- Grips the glass-epoxy leaf springs of a vibratory feeder drive at each clamped row, with one piece on either face of the leaves.
- Leaves: 36 mm wide, one or two of 3 mm at a row, ending 7 mm beyond the outermost screws.
- Each row has two M5 screws, 9.5 mm either side of the leaf's centreline, with 10 mm washers. Each screw pulls about 5 kN.
- Rows lie at 0, 27 and 79 mm along the leaf. The leaves must be free for 13 mm and 38 mm between them.
- The flat metal seats at the middle and top rows reach 10 to 11 mm from their screws into the 38 mm span. The lowest seat lies in a notch 41 mm wide.
- The leaves swing 0.25 mm each way, 100 times a second, loading a row with up to 150 N.
- Dry factory hall, day and night, no oil.
- 18,000 a year.

The leaf's free length is set by whatever grips it, so this plate's height matters most. Rows 52 mm apart with 38 mm free leave 14 mm, and the 27 mm rows then give the 13 mm span.

The same plate goes behind the leaves as a spacer. On bare seats the leaves would bear 10 to 11 mm past the screws at both ends, cutting the 38 mm span to about 31 mm on that side.

In front, it spreads the screw load. A washer alone would press on the laminate with 5,000 N / 55 mm² = 91 MPa; the plate averages 10,000 N / 453 mm² = 22 MPa. It is 36 mm wide, to cover the full leaf.

At 18,000 a year a stamping die pays. I use 1.5 mm DC01 sheet with two 5.5 mm holes at 19 mm pitch. The 4.25 mm webs above and below them are nearly three thicknesses, so they punch cleanly. Corners have a 2 mm radius. Tumbling removes burrs that would notch the leaf, and nickel plating keeps rust off without oil.

The model, in CadQuery:

```python
"""Clamp plate."""

import cadquery as cq

CLEAR = 5.5  # ISO 273, for M5
LEAF_W = 36
LEAF_PITCH = 19
CLAMP_H, CLAMP_T, CLAMP_R = 14, 1.5, 2

result = (
    cq.Workplane("XY")
    .box(LEAF_W, CLAMP_H, CLAMP_T, centered=(True, True, False))
    .edges("|Z")
    .fillet(CLAMP_R)
    .pushPoints([(-LEAF_PITCH / 2, 0), (LEAF_PITCH / 2, 0)])
    .circle(CLEAR / 2)
    .cutThruAll()
)
```
